A toy quadcopter's slide-in battery case needs 200,000 lids a year, which must also hold its electronics down and keep users from inserting it upside down. From the middle of the case's front edge, at rim height (y back, z up, mm), the case is 23.1 wide with 1.05 walls, straight to y 61 and curved to y 64.4, with side grips 25.2 wide at y 59.4 to 60.8; a soft cell fills y 10.8 to 51.6; a socket 10.2 wide, centred at x 4.4, has its top at z −6.5 under a front wall cut away above it, 11 wide at the rim; and a circuit board, 20.6×8.4, centred at y 5.5, has its upper face at z −5.7 and carries warm transistors. The case slides in a channel whose roof is at z 1.05 and, once the case is home, starts at y 7.6, with a central groove 2.8 wide and 0.8 high; the channel's floor has no groove.

The channel leaves 1.05 mm above the rim, so the lid is a 0.95 mm ABS plate, moulded and glued on. Its top edge is chamfered by 0.3 mm.

A key 2 mm wide and 0.65 high runs in the roof's groove. Its front is square and stands 11 mm back, so a case put in upside down meets the grooveless floor side and stops 11 mm in.

Below the plate, a tapered tongue fills the cut in the front wall and ends 0.08 mm above the socket. Two pins end the same distance above the board. The gap means that they keep both in place without forcing the lid up while the glue sets. Lips 0.5 mm deep centre the lid inside the walls; they are left out along the cell, so nothing presses on the pouch. A slot of 11.6 by 2.2 mm over the transistors, just ahead of the channel's roof, lets their heat out.

The model, in CadQuery:

```python
"""Battery lid, placed as in the aircraft: the middle of the case's front edge, at rim height, is at (0, -25, 18.5)."""

import math
import cadquery as cq

WALL, RIB, ROOT_R = 1.1, 1.05, 0.4
PIN_DRAFT = 0.6
SHUT_DRAFT = 3
BELLY_REAR = 34.4
BELLY_Z = 7.3
FLOOR_Z = BELLY_Z + WALL
KEY_W = 2
KEY_H = 0.65
KEY_L = 3.5
KEY_Y = -14
PACK_W, PACK_FRONT, PACK_SHOULDER, PACK_TAIL = 23.1, -25, 36, 39.4
PACK_Z = FLOOR_Z + 0.03
LID_Z = 18.5
LID_T = 0.95
GRIP_W = 25.2
VENT_L = 11.6
VENT_W = 2.2
CELL_Y = 6.2
CELL_ROOM = 40.8
WAYS = 4
PLUG_PITCH = 2.54
PLUG_H = 2.5
PLUG_X = 4.4
PLUG_W, PLUG_Z = WAYS * PLUG_PITCH, PACK_Z + RIB + PLUG_H / 2
BOARD_T = 0.8
GUARD_Y = -19.55
GUARD_Z = PLUG_Z + PLUG_H / 2
HOLD_PINS, HOLD_GAP = ((-2.4, -16.4), (8.6, -21.8)), 0.08  # the lid's pins hold the circuit board down


def rise(length, angle):
    return length * math.tan(math.radians(angle))


def level(z, x=0, y=0):
    return cq.Workplane("XY", origin=(x, y, z))


def pack_plate(height, inset=0.0):
    """A plate with the pack's outline, from the rim up (or down, if height is negative)."""
    half = PACK_W / 2 - inset
    shoulder = PACK_SHOULDER - 0.6 * inset
    return (
        level(LID_Z)
        .moveTo(-half, shoulder)
        .lineTo(-half, PACK_FRONT + inset)
        .lineTo(half, PACK_FRONT + inset)
        .lineTo(half, shoulder)
        .threePointArc((0, PACK_TAIL - inset), (-half, shoulder))
        .close()
        .extrude(height)
        .edges("|Z").edges("<Y")
        .fillet(2 * ROOT_R)
    )


grip = (
    level(LID_Z, y=(BELLY_REAR + PACK_SHOULDER - 0.2) / 2)
    .rect(GRIP_W, PACK_SHOULDER - 0.2 - BELLY_REAR)
    .extrude(LID_T)
)
lid = pack_plate(LID_T).union(grip).faces(">Z").edges().chamfer(0.3)

# Key: square in front, ramped behind
top = LID_Z + LID_T
key = (
    cq.Workplane("YZ")
    .polyline([(KEY_Y, top), (KEY_Y, top + KEY_H), (KEY_Y + KEY_L / 2, top + KEY_H), (KEY_Y + KEY_L, top)])
    .close()
    .extrude(KEY_W / 2, both=True)
)
lid = lid.union(key)

# Vent over the circuit board's transistors
vent = level(LID_Z, y=GUARD_Y + VENT_W / 2).slot2D(VENT_L, VENT_W).extrude(LID_T)
lid = lid.cut(vent)

# Lips that locate it in the case, clear of the cell; a tongue and pins that hold the socket and its board down
lips = (
    pack_plate(-0.5, RIB + 0.1)
    .cut(pack_plate(-0.5, 2 * RIB + 0.1))
    .cut(level(LID_Z, y=CELL_Y).rect(PACK_W, CELL_ROOM + 1).extrude(-0.5))
)
lid = lid.union(lips)

tongue_w = PLUG_W + 2 * rise(LID_Z - GUARD_Z, SHUT_DRAFT) - 0.06
tongue_t = RIB + 0.1
tongue_h = LID_Z - GUARD_Z - HOLD_GAP
tongue = (
    level(GUARD_Z + HOLD_GAP, PLUG_X, PACK_FRONT + 0.05 + tongue_t / 2)
    .rect(tongue_w - 2 * rise(tongue_h, SHUT_DRAFT), tongue_t - 2 * rise(tongue_h, PIN_DRAFT))
    .workplane(offset=tongue_h)
    .rect(tongue_w, tongue_t)
    .loft(ruled=True)
)
lid = lid.union(tongue)

pins = (
    level(GUARD_Z + BOARD_T + HOLD_GAP)
    .pushPoints(HOLD_PINS)
    .eachpoint(cq.Solid.makeCone(0.6, 0.7, LID_Z - GUARD_Z - BOARD_T - HOLD_GAP))
)
lid = lid.union(pins)

result = lid
```
